Up to 400 times an hour, this blade shears a plastic tie, 4 mm wide with a 0.5 mm iron core, where it rises through a 5 mm hole in a hardened anvil. Distances are from the hole's axis, back towards the drive. An air cylinder pushes with 170 N over a 10 mm stroke, through an M4 joint whose face is at 53 mm when retracted, 4 mm above the anvil. Between 10 and 24 mm a bronze keeper forms a channel over the anvil, 8.4 mm wide and 4.1 mm high, which guides the blade. The edge must clear the hole fully at rest and cross it fully at the end of the stroke. Production is 120 a year, plus spares.

The core needs about 60 N to shear, so force is ample and edge life is the issue. I use O1 tool steel, milled soft, hardened at the edge, then ground on the sole and bevel.

The blade is 8 mm wide and 4 mm thick, which leaves 0.2 mm at each side of the channel and 0.1 mm in height. The edge rests 5 mm behind the hole's axis. That is 2.5 mm clear of the hole, and the 10 mm stroke carries it 2.5 mm past the far side.

The 30 degree bevel is on top, so the cut presses the edge down onto the anvil. At the back the blade steps up to a heel 8 mm high and 14 mm long, enough for a blind M4 thread 9 mm deep. At full stroke the step still clears the keeper, by less than 1 mm.

CAD program (FreeCAD, mm):

```python
"""Knife."""

import math
import FreeCAD as App
import Part
from FreeCAD import Vector

PITCH = {3: 0.5, 4: 0.7, 5: 0.8, 6: 1, 8: 1.25, 12: 1.75}
ANVIL_Z = (120, 130)
KNIFE_Z, KNIFE_EDGE_Y, KNIFE_HEEL_Y, KNIFE_T, KNIFE_WIDE, KNIFE_BEVEL = 134, 41, (75, 89), 4, 8, 30
KNIFE_PLAY = 0.05


def blind(d, place, way, depth):
    """Blind tapped hole: the thread, three pitches more of the tap drill, and its point."""
    core, drilled = d - PITCH[d], depth + 3 * PITCH[d]
    thread = Part.makeCylinder(d / 2, depth, place, way)
    drill = Part.makeCylinder(core / 2, drilled, place, way)
    point = Part.makeCone(core / 2, 0, 0.3 * core, place + way * drilled, way)
    return thread.multiFuse([drill, point]).removeSplitter()


KNIFE_FACE, KNIFE_BEVEL_Y = ANVIL_Z[1] + KNIFE_PLAY, KNIFE_EDGE_Y + KNIFE_T / math.tan(math.radians(KNIFE_BEVEL))


def make_knife():
    """The bevel presses the edge down onto the anvil. The hole's axis is at y = 36, the anvil's face at z = 130."""
    back, (heel, end) = KNIFE_FACE + KNIFE_T, KNIFE_HEEL_Y
    x = -KNIFE_WIDE / 2

    # The 45 degree slope meets the back in a radius
    radius, half = 3, math.radians(22.5)
    corner = heel - 4
    tangent = radius * math.tan(half)
    slope_end = Vector(x, corner + tangent * math.cos(2 * half), back + tangent * math.sin(2 * half))
    arc_middle = Vector(x, corner - tangent + radius * math.sin(half), back + radius * (1 - math.cos(half)))
    back_end = Vector(x, corner - tangent, back)

    outline = Part.makePolygon([
        back_end,
        Vector(x, KNIFE_BEVEL_Y, back),
        Vector(x, KNIFE_EDGE_Y, KNIFE_FACE),
        Vector(x, end, KNIFE_FACE),
        Vector(x, end, KNIFE_FACE + 8),
        Vector(x, heel, KNIFE_FACE + 8),
        slope_end,
    ])
    arc = Part.Arc(slope_end, arc_middle, back_end).toShape()
    profile = Part.Face(Part.Wire(outline.Edges + [arc]))
    piece = profile.extrude(Vector(KNIFE_WIDE, 0, 0))

    return piece.cut(blind(4, Vector(0, end, KNIFE_Z), Vector(0, -1, 0), 9))


result = make_knife()
Part.show(result)
```
